- Backbone of an electronics chassis in a dry tube of 203 mm bore. It also passes on a tie rod's pull.
- Datum: front end, centreline, underside. The rod's axis runs 18 mm below.
- Front: a 32 mm round connector facing forward, 29 mm up, with M3 screws at ±17 mm.
- Below: rod blocks on M4 screws at x = 33, 57 and 386, y = ±9.5. Seven small modules on M3 screws at y = ±25.
- Above: two decks on M3 posts at x = 50, 165, 280 and 395, y = ±46.
- Aft: a root block with M5 screws at x = 438, y = ±14 and ±30.
- Sides, at y = ±55: bottle cradles on M3 screws at x = 299 and 393, 10 mm below the underside.
- Leads with 17 mm plugs cross at x = 82, 130, 220 and 300.
- Pull: 1.1 kN, at most 1.8 kN.
- 40 a year.

The rod pulls below the sheet, so it bends it. A flat 110 × 3 mm strip would see 1,800 N × 19.5 mm = 35 N m, or over 210 MPa, which is more than 5052-H32 stands. Two lips bent down to 20 mm turn it into a channel, and the worst stress falls to about 50 MPa. The lips also give the cradles their side faces.

A third bend lifts a tab, 52 mm wide and 54 mm high, to hold the connector. The web narrows towards it, so that the three bends stay clear of each other.

Three millimetres gives six turns of M3 thread, enough for posts and modules. The M4 places get 5.4 mm holes for clinch nuts. The four 22 mm lead holes leave room for grommets. One laser blank, three bends and a tapping jig make it. The eight post holes end less than 2 mm from the lips' bends, which would pull them oval, so they are left out of the blank and drilled through the jig after bending.

The model, in OpenSCAD:

```openscad
// Spine.

$fn = 96;

SIDES = [-1, 1];
eps = 1;

NOSE_L = 213;
TUBE_L = 473;
BAY_L = 305;
BAND = 16;
SPIGOT_L = 18;
BAY_TUBE_L = BAY_L - 2 * (BAND + SPIGOT_L);
FRONT_RING_X = NOSE_L + TUBE_L;
AFT_RING_X = FRONT_RING_X + BAND + BAY_TUBE_L;
AFT_CAP_X = AFT_RING_X + BAND + TUBE_L;
BOTTLE_L = 78;
AFT_BOTTLE_X = 1317;
CRADLE_SCREWS = [-47, 47];
CRADLE_SCREW_Z = 8;
SPINE_X = 1010;
SPINE_L = 446;
SPINE_W = 110;
SPINE_T = 3;
SPINE_Z = 18;
SPINE_LIP = 20;
BEND_R = 3;
SPINE_NOSE = 30;
TAB_W = 52;
TAB_H = 54;
CLINCH_HOLE = 5.4;
SPINE_WAYS = [for (x = [1092, 1140, 1230, 1310]) [x, 0]];
SPINE_WAY = 22;
MAIN_PLUG_Z = 47;
MAIN_PLUG_D = 32;
MAIN_PLUG_SCREWS = [for (a = SIDES, b = SIDES) [a * 17, MAIN_PLUG_Z + b * 17]];
TRAY_POSTS = [for (x = [1060, 1175, 1290, 1405], s = SIDES) [x, s * 46]];
FRONT_BLOCK_X = 1035;
AFT_BLOCK_X = 1385;
FRONT_BLOCK_SCREWS = [for (x = [8, 32], s = SIDES) [x, s * 9.5]];
AFT_BLOCK_SCREWS = [for (s = SIDES) [11, s * 9.5]];
ROOT_L = 20;
ROOT_SCREWS = [for (y = [14, 30], s = SIDES) [8, s * y]];
EAR = 4;
BEACON = [90, 24, 22];
BEACON_AT = [1145, -25];
CATALYST = [56, 22, 22];
CATALYST_AT = [1245, -25];
DEPTH_GAUGE = [54, 19, 21];
DEPTH_GAUGE_AT = [1325, -25];
AIR_PUMP = [66, 25, 27];
AIR_PUMP_AT = [1140, 25];
AIR_VALVE = [34, 20, 22];
AIR_VALVE_AT = [1235, 25];
AIR_SWITCH = [24, 24, 16];
AIR_SWITCH_AT = [1310, 25];
DUMP = [49, 16, 15];
DUMP_AT = [1064, 25];

function ears(size, middle) = [for (s = SIDES) [middle.x + s * (size.x / 2 + EAR), middle.y]];

AFT_FACE = 46;
AFT_WALL = 14;
AFT_FACE_X = AFT_CAP_X + AFT_FACE;
ROOT_X = AFT_FACE_X - AFT_WALL - ROOT_L;

// Through holes that enter at the spots, along +z.
module holes(spots, d, depth) {
    for (spot = spots)
        translate([spot.x, spot.y, -eps])
            cylinder(d = d, h = depth + 2 * eps);
}

UNDER_SPINE = [
    [BEACON, BEACON_AT],
    [CATALYST, CATALYST_AT],
    [DEPTH_GAUGE, DEPTH_GAUGE_AT],
    [AIR_PUMP, AIR_PUMP_AT],
    [AIR_VALVE, AIR_VALVE_AT],
    [AIR_SWITCH, AIR_SWITCH_AT],
    [DUMP, DUMP_AT]
];
BLOCK_SCREWS = concat(
    [for (p = FRONT_BLOCK_SCREWS) [FRONT_BLOCK_X + p.x, p.y]],
    [for (p = AFT_BLOCK_SCREWS) [AFT_BLOCK_X + p.x, p.y]]
);

function ears_of(modules) = [for (m = modules) each ears(m[0], m[1])];

function back_from(x0, spots) = [for (p = spots) [p.x - x0, p.y]];

function arc(middle, r, from, to, steps = 24) =
    [for (i = [0:steps])
        let (a = from + (to - from) * i / steps)
        middle + r * [cos(a), sin(a)]];

// A right-angled bend whose outer corner is the origin and whose legs run along +x and +y.
module bend_section(inner, thickness, legs) {
    outer = inner + thickness;
    polygon(concat(
        [[legs.x, 0], [legs.x, thickness]],
        arc([outer, outer], inner, 270, 180),
        [[thickness, legs.y], [0, legs.y]],
        arc([outer, outer], outer, 180, 270)
    ));
}

// The flat of the spine, between its three bends.
module spine_web() {
    reach = BEND_R + SPINE_T;
    half = SPINE_W / 2 - BEND_R - SPINE_T;
    polygon([
        [reach, -TAB_W / 2],
        [SPINE_NOSE - 4, -half],
        [SPINE_L, -half],
        [SPINE_L, half],
        [SPINE_NOSE - 4, half],
        [reach, TAB_W / 2]
    ]);
}

reach = BEND_R + SPINE_T + 1;
lip = SPINE_L - SPINE_NOSE;

module bent_sheet() {
    linear_extrude(SPINE_T)
        spine_web();

    // side lips
    for (s = [0, 1])
        mirror([0, s, 0])
            translate([SPINE_NOSE, -SPINE_W / 2, SPINE_T])
                rotate([90, 0, 90])
                    linear_extrude(lip)
                        mirror([0, 1])
                            bend_section(BEND_R, SPINE_T, [reach, SPINE_LIP]);

    // nose tab
    translate([0, TAB_W / 2, 0])
        rotate([90, 0, 0])
            linear_extrude(TAB_W)
                bend_section(BEND_R, SPINE_T, [reach, TAB_H]);
}

difference() {
    bent_sheet();

    // through the flat
    holes(back_from(SPINE_X, SPINE_WAYS), SPINE_WAY, SPINE_T);
    holes([for (p = ROOT_SCREWS) [ROOT_X + p.x - SPINE_X, p.y]], 5.5, SPINE_T);
    holes(back_from(SPINE_X, concat(TRAY_POSTS, ears_of(UNDER_SPINE))), 3, SPINE_T);
    holes(back_from(SPINE_X, BLOCK_SCREWS), CLINCH_HOLE, SPINE_T);

    // main plug and its screws, through the tab
    rotate([90, 0, 90]) {
        holes([[0, MAIN_PLUG_Z - SPINE_Z]], MAIN_PLUG_D + 0.6, SPINE_T);
        holes([for (p = MAIN_PLUG_SCREWS) [p.x, p.y - SPINE_Z]], 3, SPINE_T);
    }

    // cradle screws, through both lips
    translate([0, SPINE_W / 2, 0])
        rotate([90, 0, 0])
            holes([for (x = CRADLE_SCREWS)
                      [AFT_BOTTLE_X + BOTTLE_L / 2 + x - SPINE_X, CRADLE_SCREW_Z - SPINE_Z]],
                  3, SPINE_W);
}
```
